- Carries the electronics of an underwater vehicle inside a tube of 210 mm bore, and slides out with the tube's end cap.
- Datum: the tube's axis and mid-length; x toward that cap, z up.
- Cap face at x 268: M6 at y ±30, z −10 and 14; two 6 mm dowels at y ±46, z 2.
- A steady disc at x −178 supports the far end: M6 at y ±30, z −12.
- On top: two computers of 100 × 90 × 66 mm at x −90 and 142, and an inertial unit of 120 × 90 × 85 mm, 2.2 kg, at x 26. All have M4 feet on 80 × 100 mm. A fan stands at 214 and a radio at 242, each on two M4 feet at y ±50.
- Below: converter, contactor and diode at x −34, 40 and 228, each on two M4 feet at y ±36; boards of 84 × 96 and 130 × 90 mm at −120 and 141, each on four press-in standoffs for 4.2 mm holes, 5 mm in from the board's edges.
- The inertial unit, located by two 4 mm holes at y ±50, must return to its heading after removal. Propellers turn at 2,000 rpm.

Units go on both faces, so the chassis is a floor 40 mm below the axis with a tab folded up at each end, one for the cap and one for the disc. One piece of 5 mm 5052-H32, laser-cut, bent, then tapped and reamed, does it all, and this alloy bends without cracking.

A flat floor would shake under the inertial unit. Side flanges turn it into a channel 136 mm wide and 40 mm high, some 90 times stiffer than the flat sheet. They stop 34 mm short of each end so that the tabs can fold.

The inertial unit stands on two pins 100 mm apart. One hole is 4 mm for a round dowel, the other 3.03 mm for the shank of a diamond pin, which sets the heading but forgives the distance. Two 6.03 mm holes fit the cap's dowels. All four pin holes are drilled and reamed after bending: a laser holds only about 0.1 mm, and the floor's two lie some 4 mm from a bend, which would pull them. The M4 holes at y ±50 beside the flanges lie as near, so they too are drilled after bending. The tab's two must match the dowels' spacing within 0.03 mm, so one may need easing, along y only.

CAD program (CadQuery, mm):

```python
"""Chassis. A channel, stiff enough under the inertial unit to ring far above the propellers' speed."""

import cadquery as cq

CLEAR = {3: 3.4, 4: 4.5, 5: 5.5, 6: 6.6, 8: 9.0}
DOWEL = (6, 20)
SMALL_DOWEL = (4, 10)
DOWEL_PLAY = 0.03
DIAMOND_SHANK = 3
BULKHEAD_X = 165
SPIGOT = 22
CONTROL = dict(d=250, wall=20, length=580, flange=25, screw=6, screws=6, z=455, cradles=BULKHEAD_X, seal=210)
CHASSIS = dict(t=5, r=7, floor=-40, top=26, far=-178, far_top=-2, tab=110, width=136, flange=40, shoulder=34, cap=[(s * 30, z) for s in (-1, 1) for z in (-10, 14)],
               dowels=[(-46, 2), (46, 2)], disc=[(-30, -12), (30, -12)], guides=[(-30, -50), (30, -50)], guide=(12, 120))
STACK_X = (-90, 142)
INERTIAL_X = 26
UNIT_FEET = (80, 100)
FAN_X = 214
RADIO_X = 242
CONVERTER_X, CONTACTOR_X, DIODE_X, LOW_FEET = -34, 40, 228, 72
BOARD_INSET = 5
STANDOFF_D = 4.2
FUSE_BOARD = (130, 90)
SAFETY_BOARD = (84, 96)
FUSE_BOARD_X = 141
SAFETY_BOARD_X = -120
BOTH = (-1, 1)


def corners_of(size, inset=0):
    return [(s * (size[0] / 2 - inset), t * (size[1] / 2 - inset)) for s in BOTH for t in BOTH]


def cap_face(vessel):
    """Where a cap's inner face lies along its vessel."""
    return vessel["length"] / 2 - SPIGOT


UNIT_HOLES = [(x + a, b) for x in (STACK_X[0], INERTIAL_X, STACK_X[1]) for a, b in corners_of(UNIT_FEET)] + [(x, s * UNIT_FEET[1] / 2) for x in (FAN_X, RADIO_X) for s in BOTH]
INERTIAL_DOWELS = [(INERTIAL_X, s * UNIT_FEET[1] / 2) for s in BOTH]
LOW_HOLES = [(x, s * LOW_FEET / 2) for x in (CONVERTER_X, CONTACTOR_X, DIODE_X) for s in BOTH]
STANDOFF_HOLES = [(x + a, b) for x, size in ((FUSE_BOARD_X, FUSE_BOARD), (SAFETY_BOARD_X, SAFETY_BOARD)) for a, b in corners_of(size, BOARD_INSET)]


def folded_profile(plane, left, right, floor, left_top, right_top, t, r):
    """A sheet's section: a floor with a side folded up at each end."""
    return (
        plane.moveTo(left, left_top)
        .lineTo(left, floor + r + t)
        .tangentArcPoint((left + r + t, floor), relative=False)
        .lineTo(right - r - t, floor)
        .tangentArcPoint((right, floor + r + t), relative=False)
        .lineTo(right, right_top)
        .lineTo(right - t, right_top)
        .lineTo(right - t, floor + t + r)
        .tangentArcPoint((right - t - r, floor + t), relative=False)
        .lineTo(left + t + r, floor + t)
        .tangentArcPoint((left + t, floor + t + r), relative=False)
        .lineTo(left + t, left_top)
        .close()
    )


def folded_tray(tray, near):
    """A floor with a tab folded up at each end: one for the cap, one for the steady disc."""
    t, r, floor, top, far, far_top = (tray[k] for k in ("t", "r", "floor", "top", "far", "far_top"))
    return (
        folded_profile(cq.Workplane("XZ"), far, near, floor, far_top, top, t, r)
        .extrude(tray["tab"] / 2, both=True)
        .copyWorkplane(cq.Workplane("YZ", origin=(near, 0, 0)))
        .pushPoints(tray["cap"]).hole(CLEAR[6], t)
        .copyWorkplane(cq.Workplane("YZ", origin=(far + t, 0, 0)))
        .pushPoints(tray["disc"]).hole(CLEAR[6], t)
    )


t, r, floor, near, y = CHASSIS["t"], CHASSIS["r"], CHASSIS["floor"], cap_face(CONTROL), CHASSIS["width"] / 2
flange_top = floor + CHASSIS["flange"]
channel = folded_profile(
    cq.Workplane("YZ", origin=(CHASSIS["far"] + CHASSIS["shoulder"], 0, 0)), -y, y, floor, flange_top, flange_top, t, r
).extrude(near - CHASSIS["far"] - 2 * CHASSIS["shoulder"])

chassis = (
    folded_tray(CHASSIS, near)
    .union(channel)
    .copyWorkplane(cq.Workplane("XY", origin=(0, 0, floor + t)))
    .pushPoints(UNIT_HOLES + LOW_HOLES).hole(4, t)
    .pushPoints(INERTIAL_DOWELS[:1]).hole(SMALL_DOWEL[0], t)
    .pushPoints(INERTIAL_DOWELS[1:]).hole(DIAMOND_SHANK + DOWEL_PLAY, t)
    .pushPoints(STANDOFF_HOLES).hole(STANDOFF_D, t)
    .copyWorkplane(cq.Workplane("YZ", origin=(near, 0, 0)))
    .pushPoints(CHASSIS["dowels"]).hole(DOWEL[0] + DOWEL_PLAY, t)
)

result = chassis
```
